- This is the top cover of a palm-sized toy quadcopter. It must keep walls, ceilings and flat hands off four propellers while air flows freely.
- Datum: floor under the middle, z up, mm.
- Propellers: 34.4 across at (±20.3, ±27.8). Blades reach z 22.6 at the tips and 24.7 near the hub; the 6 mm hubs reach z 27.1.
- Frame below: 84.9 x 100.4, corner radius 22.7, joint at z 21, wall 0.7.
- Six 1.4 mm screws from below at (±36, ±11) and (2.2, ±37.4), from seats at z 19.1 up to z 22.4.
- Circuit board: top at z 20.8, to be held down at (0, ±4.6), (24.2, -4) and (-19.4, 5). A foam ring, 6.4 outside, 3.4 inside and 3 high, stands on it at (10.5, 0) and needs squeezing.
- Two light windows at x ±33.4, each with four upright bars 0.9 wide. The bars stand at x ±29.5, ±32.5, ±35.2 and ±37.4, are 8, 7, 6 and 5 long in y, and are pressed in from below, gripping by their ends.
- Height limit: z 35. Drops from 1 m at 31 g.
- Yearly need: 200,000.

Guards made apart would need clips at every duct, so I mould cover and guards as one piece in black PP. The mould opens along the propellers' axes. Its core rises through each 36 mm duct and forms the guard's underside, so no slides are needed.

Each guard is a ring on three arched spokes. The ring is 9.5 mm outside and 7.6 mm inside, so the 6 mm hub still turns clear when the guard is pressed down a little. Its top at z 29.3 stands 2.2 mm above the hub. The spokes are 0.95 mm wide to spare the air and 2 mm deep to carry a press from above. Webs blend them into the ring, and feet spread their load into the 0.7 mm deck.

Bosses of 2.9 mm with 1.1 mm pilots take the screws 3.3 mm deep, tip included. Short tabs reach 1 mm down inside the frame's wall to line up the joint. Thin posts end 0.1 mm above the board, and a 0.4 mm ring presses into the foam.

The model, in build123d:

```python
"""Upper shell."""

import math
from build123d import *

LENGTH, WIDTH, CORNER_R = 100, 84.5, 22.5
BAND = 0.2  # the milky frame stands out beyond the shell
SHOULDER_W, SHOULDER_H, SHOULDER_R = 1.9, 1.3, 2
ROTOR_X, ROTOR_Y = 20.3, 27.8
DUCT_R, EDGE_R = 18, 0.4
ARM_ANGLE = 48
WINDOW_TIP, WINDOW_BASE, WINDOW_HALF = 38.7, 46.3, 13
WINDOW_TIP_R, WINDOW_CORNER_R = 5, 0.9
WEB_X, WEB_Y, WEB_SIZE, WEB_ANGLE = 8, 42.2, (8, 2.6), 34  # where the window's wall runs into the duct's
SLOT_INNER, SLOT_OUTER = (19.1, 1.15), (25.8, 0.65)  # y and radius of the tapered slot's ends
BAR = [(13.4, 3.2, 10.4, 0), (12.2, 2.4, 10.7, 0.15), (11.2, 1.8, 10.85, 0.4), (10.2, 1.2, 10.85, 0.75), (9, 0.6, 10.85, 0.9)]  # length, width, y, height: it blends into the deck
VENT_PITCH, VENT_W, VENT_Y = 2.1, 1.7, 11.25
LIGHT_RIBS = [(29.5, 7.8), (32.5, 6.8), (35.2, 5.8), (37.4, 4.8)]  # x, length
LIGHT_RIB_W = 1
SEAM_Z = 21
DECK_Z = 24
GUARD_Z = 29.3
WALL = 0.7
DRAFT = 1
CEILING_Z = DECK_Z - WALL
ROOT_R = 0.25
RING_D, RING_W, SPOKE_W, SPOKE_BLEND_R = 9.5, 0.95, 0.95, 0.9
RING_H, SPOKE_H = 2, 2
SPOKE_LINE = [(4.3, 28.2), (11.5, 27.4), (18.6, 24.7)]  # radius and height of the spoke's middle
FOOT_AT, FOOT_LENGTH, FOOT_W, FOOT_H, FOOT_LEAN = 18.6, 2.8, 1.4, 1.9, 27
PILOT_D = 1.1
BOSS_D = 2.9
LEAD_IN = 0.2
SIDE_SCREWS = [(x, y) for x in (-36, 36) for y in (-11, 11)]
END_SCREW_X, END_SCREW_Y, END_PAD_D = 2.2, 37.4, 4  # both lie on the +x side of the middle line, so the shell fits one way round only
END_SCREWS = [(END_SCREW_X, -END_SCREW_Y), (END_SCREW_X, END_SCREW_Y)]
BODY_SCREWS = SIDE_SCREWS + END_SCREWS
WELL_Z = 18.4
TAB_W, TAB_DROP, TAB_PLAY, TAB_LEAN = 6, 1, 0.2, 10
BOARD_Z = 20
BOARD_T = 0.8
BOARD_TOP = BOARD_Z + BOARD_T
BOARD_RESTS, REST_D, REST_GAP = [(0, -4.6), (0, 4.6), (24.2, -4), (-19.4, 5)], 1.4, 0.1
BARO_AT = (10.5, 0)
BARO_FOAM_D = 6.4
BARO_FOAM_HOLE_D = 3.4
BARO_RIB_H = 0.4
ROTORS = [
    ("front left", ROTOR_X, -ROTOR_Y, 180 - ARM_ANGLE, -1, 30),
    ("front right", -ROTOR_X, -ROTOR_Y, ARM_ANGLE, 1, 50),
    ("rear right", -ROTOR_X, ROTOR_Y, -ARM_ANGLE, -1, 88),
    ("rear left", ROTOR_X, ROTOR_Y, 180 + ARM_ANGLE, 1, 106),
]
ARMS = [Location((x, y, 0), heading) for _, x, y, heading, _, _ in ROTORS]
ENDS = [Location((0, 0, 0), turn) for turn in (0, 180)]
SLOPE = math.tan(math.radians(DRAFT))


def level(z):
    return Plane.XY.offset(z)


def edges_at(shape, z):
    return [e for e in shape.edges() if abs(e.bounding_box().min.Z - z) < 1e-3 and e.bounding_box().size.Z < 1e-3]


def inner_edges(shape, z):
    """The edges of the holes and islands in the largest flat face at z."""
    face = shape.faces().filter_by(Plane.XY).filter_by_position(Axis.Z, z - 1e-3, z + 1e-3).sort_by(SortBy.AREA)[-1]
    return [e for wire in face.inner_wires() for e in wire.edges()]


def drafted(plan, z_root, z_end, angle=DRAFT):
    """The plan, extruded from z_root to z_end, narrowing by the draft."""
    with BuildPart() as block:
        with BuildSketch(level(z_root)):
            add(plan)
        extrude(amount=z_end - z_root)
        draft([f for f in block.faces() if abs(f.normal_at().Z) < 0.5], Plane((0, 0, z_root), z_dir=(0, 0, z_end - z_root)), angle)
    return block.part


def rounded(length, width, r):
    with BuildSketch() as plan:
        RectangleRounded(length, width, r)
    return plan.sketch


def post(d, z_root, z_end, tip=0, root=0):
    """A round boss, pin or well that narrows from its root by the draft; tip is a lead-in at its end, root a radius at its foot."""
    toe, heel = (d / 2 + root, z_root), (d / 2 - SLOPE * root, z_root + math.copysign(root, z_end - z_root))
    with BuildPart() as part:
        with BuildSketch(Plane.XZ):
            with BuildLine():
                Polyline(heel, (d / 2 - SLOPE * abs(z_end - z_root), z_end), (0, z_end), (0, z_root), toe)
                if root:
                    TangentArc(toe, heel, tangent=(-1, 0))
            make_face()
        revolve(axis=Axis.Z)
        if tip:
            chamfer([e for e in edges_at(part, z_end) if e.is_closed], tip)
    return part.part


def bore(d, z_mouth, z_end, lead_in=LEAD_IN, angle=0):
    """A hole with a lead-in at its mouth; d is its size at the end, from which it widens by the draft angle."""
    way = math.copysign(lead_in, z_end - z_mouth)
    r = d / 2 + math.tan(math.radians(angle)) * (abs(z_end - z_mouth) - lead_in)
    with BuildPart() as part:
        with BuildSketch(Plane.XZ):
            Polygon((0, z_mouth), (r + lead_in, z_mouth), (r, z_mouth + way), (d / 2, z_end), (0, z_end), align=None)
        revolve(axis=Axis.Z)
    return part.part


def outline(inset):
    return rounded(WIDTH - 2 * inset, LENGTH - 2 * inset, CORNER_R - inset)


def end_window(grow=0):
    with BuildSketch() as plan:
        Polygon((0, WINDOW_TIP), (WINDOW_HALF, WINDOW_BASE), (-WINDOW_HALF, WINDOW_BASE), align=None)
        corners = plan.vertices().sort_by(Axis.Y)
        fillet(corners[1:], WINDOW_CORNER_R)
        fillet(plan.vertices().sort_by(Axis.Y)[0], WINDOW_TIP_R)
        if grow:
            offset(amount=grow)
    return plan.sketch


def tapered_slot(grow=0):
    (y0, r0), (y1, r1) = SLOT_INNER, SLOT_OUTER
    r0, r1 = r0 + grow, r1 + grow
    lean = math.asin((r0 - r1) / (y1 - y0))
    a, b = [(r * math.cos(lean), y + r * math.sin(lean)) for y, r in ((y0, r0), (y1, r1))]
    with BuildSketch() as plan:
        with BuildLine():
            Line(a, b)
            ThreePointArc(b, (0, y1 + r1), (-b[0], b[1]))
            Line((-b[0], b[1]), (-a[0], a[1]))
            ThreePointArc((-a[0], a[1]), (0, y0 - r0), a)
        make_face()
    return plan.sketch


def light_ribs(longer=0, narrower=0):
    with BuildSketch() as plan:
        for x, length in LIGHT_RIBS:
            with Locations((x, 0)):
                SlotOverall(length + 2 * longer, LIGHT_RIB_W - 2 * narrower, rotation=90)
    return plan.sketch


def duct_walls(z_root):
    """The walls round the ducts and end windows, from the deck down to the seam, not yet hollow."""
    with BuildPart() as walls:
        with Locations(*ARMS):
            add(post(2 * (DUCT_R + WALL + 0.1), z_root, SEAM_Z, root=ROOT_R))
        with Locations(*ENDS):
            add(drafted(end_window(WALL + 0.1), z_root, SEAM_Z))
            with Locations(*[Location((side * WEB_X, WEB_Y, 0), side * WEB_ANGLE) for side in (-1, 1)]):
                add(drafted(rounded(*WEB_SIZE, WALL / 2), z_root, SEAM_Z))
    return walls.part


def openings(z_face):
    """The ducts and end windows, from an outer face to the seam."""
    with BuildSketch() as duct:
        Circle(DUCT_R)
    with BuildPart() as cut:
        for places, plan in ((ARMS, duct.sketch), (ENDS, end_window())):
            with Locations(*places):
                add(drafted(plan, z_face, SEAM_Z, -0.6 * DRAFT))
    return cut.part


def shell_skin(inset=0):
    with BuildPart() as skin:
        add(drafted(outline(inset), SEAM_Z, DECK_Z - inset))
        less = 1 - inset / SHOULDER_R * 0.75
        deck = skin.faces().sort_by(Axis.Z)[-1]
        chamfer(deck.edges(), SHOULDER_W * less, SHOULDER_H * less, reference=deck)
        fillet(skin.edges().group_by(Axis.Z)[2], SHOULDER_R - inset)
        if inset:
            fillet(edges_at(skin, DECK_Z - inset), SHOULDER_R - inset)
    return skin.part


def guard():
    """A ring on three arched spokes, each of which lands on the deck in a foot."""
    with BuildPart() as spoke:
        with BuildSketch(Plane.XZ):
            with BuildLine():
                upper = ThreePointArc(*[(r, z + SPOKE_H / 2) for r, z in SPOKE_LINE])
                lower = ThreePointArc(*[(r, z - SPOKE_H / 2) for r, z in SPOKE_LINE])
                Line(upper @ 0, lower @ 0)
                Line(upper @ 1, lower @ 1)
            make_face()
        extrude(amount=SPOKE_W / 2, both=True)
        fillet(spoke.edges().filter_by(GeomType.CIRCLE), EDGE_R)
        # Webs blend it into the ring
        with BuildSketch(level(GUARD_Z - RING_H + 0.3)) as web:
            Circle(RING_D / 2 - 0.05)
            Rectangle(RING_D / 2 + 1.2 * SPOKE_BLEND_R, SPOKE_W - 0.1, align=(Align.MIN, Align.CENTER))
            fillet(web.vertices().filter_by(lambda v: 0 < v.X < RING_D / 2), SPOKE_BLEND_R)
            Circle(SPOKE_LINE[0][0] + 0.1, mode=Mode.SUBTRACT)
            Rectangle(RING_D, 3 * SPOKE_W, align=(Align.MIN, Align.CENTER), mode=Mode.INTERSECT)
        extrude(amount=RING_H - 0.7)
    with BuildPart() as foot:
        with BuildSketch(level(CEILING_Z)):
            with Locations((FOOT_AT, 0)):
                SlotOverall(FOOT_LENGTH, FOOT_W)
        extrude(amount=GUARD_Z - CEILING_Z)
        split(bisect_by=Plane(Location((FOOT_AT, 0, DECK_Z + FOOT_H), (0, FOOT_LEAN, 0))), keep=Keep.BOTTOM)
        fillet(foot.faces().sort_by(Axis.Z)[-1].edges(), EDGE_R + 0.1)
    with BuildPart() as cage:
        with BuildSketch(Plane.XZ):
            with Locations(((RING_D - RING_W) / 2, GUARD_Z - RING_H / 2)):
                RectangleRounded(RING_W, RING_H, 0.3)
        revolve(axis=Axis.Z)
        with PolarLocations(0, 3):
            add(spoke.part)
            add(foot.part)
    return cage.part


def deck_bar():
    """A raised bar with four dummy vents in its outer flank."""
    with BuildPart() as bar:
        for length, width, y, height in BAR:
            with BuildSketch(level(DECK_Z + height)):
                with Locations((0, y)):
                    RectangleRounded(length, width, 0.45 * width)
        loft(ruled=True)
        with Locations((0, VENT_Y, DECK_Z + 0.1)):
            with GridLocations(VENT_PITCH, 0, 4, 1):
                Box(VENT_W, 2, 1, align=(Align.CENTER, Align.MIN, Align.MIN), mode=Mode.SUBTRACT)
    return bar.part


def shell_tabs():
    """They reach down inside the frame's wall and lean inward as a lead-in."""
    with BuildPart() as room:
        add(shell_skin())
        add(drafted(outline(WALL - BAND + TAB_PLAY), SEAM_Z, SEAM_Z - TAB_DROP, TAB_LEAN))
    with BuildPart() as tabs:
        with BuildSketch(level(SEAM_Z - TAB_DROP)):
            Rectangle(WIDTH, TAB_W)
            with GridLocations(2 * ROTOR_X - TAB_W, 0, 2, 1):
                Rectangle(TAB_W / 2, LENGTH)
            with GridLocations(0, 2 * ROTOR_Y - 2 * TAB_W, 1, 2):
                Rectangle(WIDTH, TAB_W / 2)
            add(outline(WALL - 0.1), mode=Mode.INTERSECT)
            add(outline(2 * WALL + 0.1), mode=Mode.SUBTRACT)
        extrude(amount=TAB_DROP + CEILING_Z - SEAM_Z)
        add(room.part, mode=Mode.INTERSECT)
    return tabs.part


with BuildPart() as shell:
    add(shell_skin())
    add(shell_skin(WALL), mode=Mode.SUBTRACT)
    add(duct_walls(CEILING_Z))
    with Locations(*END_SCREWS):
        add(post(END_PAD_D, CEILING_Z, SEAM_Z + REST_GAP))
    add(openings(DECK_Z), mode=Mode.SUBTRACT)
    fillet(inner_edges(shell, DECK_Z), EDGE_R)
    with BuildSketch(level(DECK_Z)):
        for end in ENDS:
            add(end * tapered_slot())
            add(end * light_ribs())
    extrude(amount=-WALL, mode=Mode.SUBTRACT)
    with Locations(*ARMS):
        add(guard())
    with Locations(*ENDS):
        add(deck_bar())
    add(shell_tabs())
    # Posts that hold the board down and prop the deck, and the ring that squeezes the sensor's foam
    with Locations(*BOARD_RESTS):
        add(post(REST_D, CEILING_Z, BOARD_TOP + REST_GAP, root=ROOT_R))
    with BuildSketch(level(CEILING_Z)):
        with Locations(BARO_AT):
            Circle((BARO_FOAM_D + BARO_FOAM_HOLE_D) / 4 + WALL / 2)
            Circle((BARO_FOAM_D + BARO_FOAM_HOLE_D) / 4 - WALL / 2, mode=Mode.SUBTRACT)
    extrude(amount=-BARO_RIB_H)
    # Screw bosses
    with Locations(*BODY_SCREWS):
        add(post(BOSS_D, CEILING_Z, WELL_Z + WALL, root=ROOT_R))
        add(bore(PILOT_D, WELL_Z + WALL, CEILING_Z), mode=Mode.SUBTRACT)

result = shell.part
```
